- Cylinder of a foot-worked oil pump, standing upright on a valve block.
- Datum: top of a copper sealing ring, 12 to 18 mm across, on the floor of the block's M20 × 1.5 hole. The block's top face is 14.5 mm above it.
- Plunger: 11.95 mm, with an O-ring centred 6 mm from its tip. The tip moves between 15.3 and 36.5 mm above the datum.
- Oil enters and leaves through the floor.
- Inlet valve's spring: 4.4 mm inside, 5 mm outside, in the block under the barrel and on its axis. Its upper end bears on the barrel's underside, at the datum.
- Return spring: 19.8 mm inside, 25 mm outside; its lower end rests on the barrel at 30.5 mm.
- A cap on the plunger must strike the barrel's top at 58.3 mm, which ends the stroke. It brings up to 6.5 kN when someone stands on the pedal.
- Oil at 14.3 MPa, 18 at worst.
- 3,000 a year.

One turned piece does four jobs: cylinder, spring seat, spring guide and stop.

I start from hexagon bar, 22.2 mm across flats, in free-cutting steel. A 13.5 mm length of the hexagon stays as it is. It takes the spanner, just above the block, and its top face carries the spring. Above it the barrel is turned to 17.8 mm, which passes inside the spring and guides it.

The 12 mm bore leaves a 2.9 mm wall. At 18 MPa its inner face bears about 48 MPa, and the cap's 6.5 kN gives 60 MPa on the 108 mm² of rim, so no stronger steel is needed.

The bore stops 12 mm above the datum, leaving 3.3 mm under the plunger at its lowest. A 3.5 mm port goes on through the floor, narrow enough to leave the inlet valve's spring a face to bear on. At the top, a 15° lead-in lets the O-ring enter uncut.

Below, a 3 mm spigot and a thread relief let the barrel screw right down on its copper ring. It is blackened.

CAD program (CadQuery, mm):

```python
"""Pump barrel."""

from math import cos, radians, tan
import cadquery as cq

RAM_Z = 55
PORT_D = 3.5
PUMP_FLOOR = 18
RETURN_SPRING_FITTED = 36
LEAD_L, LEAD_ANGLE = 2.6, 15  # lead-in for an O-ring, to ISO 3601-2
SPIGOT_L = 3
LEAD_IN = LEAD_L * tan(radians(LEAD_ANGLE))
PUMP_BORE = 12
PLUNGER_NECK = 18
BARREL_THREAD, BARREL_THREAD_L, BARREL_HEX, BARREL_D, BARREL_WASHER = 20, 17, 22.225, 17.8, 1.5
BARREL_FLOOR, BARREL_RELIEF_W = 12, 3
CAP_T = 3
CAP_HUB = 6
OVERTRAVEL = 2.2
PIN_Z = 162
BARREL_Z = RAM_Z + PUMP_FLOOR + BARREL_WASHER
CAP_Z = PIN_Z - PLUNGER_NECK
SPRING_Z = CAP_Z - CAP_T - RETURN_SPRING_FITTED
BARREL_L = CAP_Z - CAP_T - CAP_HUB - OVERTRAVEL - BARREL_Z
POINT = tan(radians(31)) / 2  # a drill point's length, in diameters

BARREL_HEX_H = SPRING_Z - BARREL_Z - BARREL_THREAD_L

# M20 x 1.5
thread = (
    cq.Workplane("XY", origin=(0, 0, SPIGOT_L))
    .circle(BARREL_THREAD / 2)
    .extrude(BARREL_THREAD_L - BARREL_RELIEF_W - SPIGOT_L)
    .faces("<Z")
    .edges()
    .chamfer(0.6)
)

hexagon = (
    cq.Workplane("XY", origin=(0, 0, BARREL_THREAD_L))
    .polygon(6, BARREL_HEX / cos(radians(30)))
    .extrude(BARREL_HEX_H)
)

# The bore, with its drill point and the lead-in at its mouth
bore = (
    cq.Workplane("XZ")
    .polyline([
        (0, BARREL_FLOOR - PUMP_BORE * POINT),
        (PUMP_BORE / 2, BARREL_FLOOR),
        (PUMP_BORE / 2, BARREL_L - LEAD_L),
        (PUMP_BORE / 2 + LEAD_IN, BARREL_L),
        (0, BARREL_L),
    ])
    .close()
    .revolve(360, (0, 0, 0), (0, 1, 0))
)

port = cq.Workplane("XY").circle(PORT_D / 2).extrude(BARREL_FLOOR)

barrel = (
    cq.Workplane("XY")
    .circle(BARREL_D / 2)
    .extrude(BARREL_L)
    .union(thread)
    .union(hexagon)
    .cut(bore)
    .cut(port)
)

result = barrel
```
